- Holds the sacrificial pin that stops a robot's waist if the control fails. The pin bends and is then replaced from above, without opening the joint.
- Pin: 20 mm across, upright, with an M6 thread in its top end. Heights below are from the floor; the pin's top is at 186.
- Blow: up to 21 kN sideways at height 132, in either direction along x.
- Turntable wall: from height 160 to a flat seat at 180, with an oval window 54 mm along x and 26 mm across, centred on the pin. Two M8 threads, 12 mm deep and blind, at x ±37.
- The bent pin leaves through the window.
- Coolant may stand on the seat; grease and cables lie below. 400 a year.

The blow must go into the turntable's wall and not into the screws as shear. An oval spigot, 53.9 × 25.9 mm, fills the window over its full 20 mm depth and bears on its ends. The pin sits 26 mm deep in a 20 mm bore and is drawn up by one M6 through a 6 mm web. Once bent, it is driven out through the same hole at the bench.

A 12 mm flange, 94 × 36 mm, lies on the seat. If the blow tips it about the flange's far end, one M8 pulls at most 21 kN × 48 / 84 = 12 kN, well within a class 12.9 screw. The heads are sunk 6 mm.

An O-ring groove, 2 mm wide and 1.15 deep, runs round the spigot under the flange. The blind screw holes lie outside it, so they need no seals. The M6's hole leads down past the pin, so a bonded seal washer, 1 mm thick, goes under that screw's head.

C45 stays firm while the softer pin yields. The part is milled from flat bar in two set-ups and blackened.

The model, in CadQuery:

```python
"""Stop holder. The pin is drawn up into it from below, and is driven out through the screw's hole when it is bent."""

import cadquery as cq

LEAD = 0.5  # lead-in chamfer
PLAY = 0.015  # off the radius of a spigot
CLEAR = {3: 3.4, 4: 4.5, 5: 5.5, 6: 6.6, 8: 9, 10: 11}
SINK = {3: 6.5, 4: 8, 5: 10, 6: 11, 8: 14, 10: 17.5}
STOP_PIN_R = 10
STOP_END = 186
STOP_SCREW = 6
HOLDER_SEAT, HOLDER_TOP, HOLDER_SCREWS, HOLDER_SINK = 180, 192, 74, 6
HOLDER_FLANGE, HOLDER_SPIGOT = (58, 18), (28, 13)  # ovals: between centres, radius
HOLDER_RING_R = 15.3
HOLDER_GROOVE = (2, 1.15)
RIM_UNDER = 160

HOLDER_SPOTS = [(HOLDER_SCREWS / 2, 0), (-HOLDER_SCREWS / 2, 0)]


def oval(span, r, z):
    """An oval at height z, from the span between its centres and its radius."""
    return cq.Workplane("XY", origin=(0, 0, z)).slot2D(span + 2 * r, 2 * r)


flange = oval(*HOLDER_FLANGE, HOLDER_SEAT).extrude(HOLDER_TOP - HOLDER_SEAT)
spigot = oval(HOLDER_SPIGOT[0], HOLDER_SPIGOT[1] - 3 * PLAY, RIM_UNDER).extrude(HOLDER_SEAT - RIM_UNDER)

wide, deep = HOLDER_GROOVE
groove = (
    oval(HOLDER_SPIGOT[0], HOLDER_RING_R + wide / 2, HOLDER_SEAT).extrude(deep)
    .cut(oval(HOLDER_SPIGOT[0], HOLDER_RING_R - wide / 2, HOLDER_SEAT).extrude(deep))
)

holder = flange.union(spigot).cut(groove)

# pin's seat
holder = (
    holder.faces("<Z").workplane(origin=(0, 0, RIM_UNDER))
    .hole(2 * STOP_PIN_R, STOP_END - RIM_UNDER)
    .faces("<Z").edges(cq.selectors.RadiusNthSelector(0)).chamfer(LEAD)
)

# draw screw
holder = (
    holder.faces(">Z").workplane(origin=(0, 0, HOLDER_TOP))
    .hole(CLEAR[STOP_SCREW])
)

# screws
holder = (
    holder.faces(">Z").workplane(origin=(0, 0, HOLDER_TOP))
    .pushPoints(HOLDER_SPOTS)
    .cboreHole(CLEAR[8], SINK[8], HOLDER_SINK)
)

result = holder
```
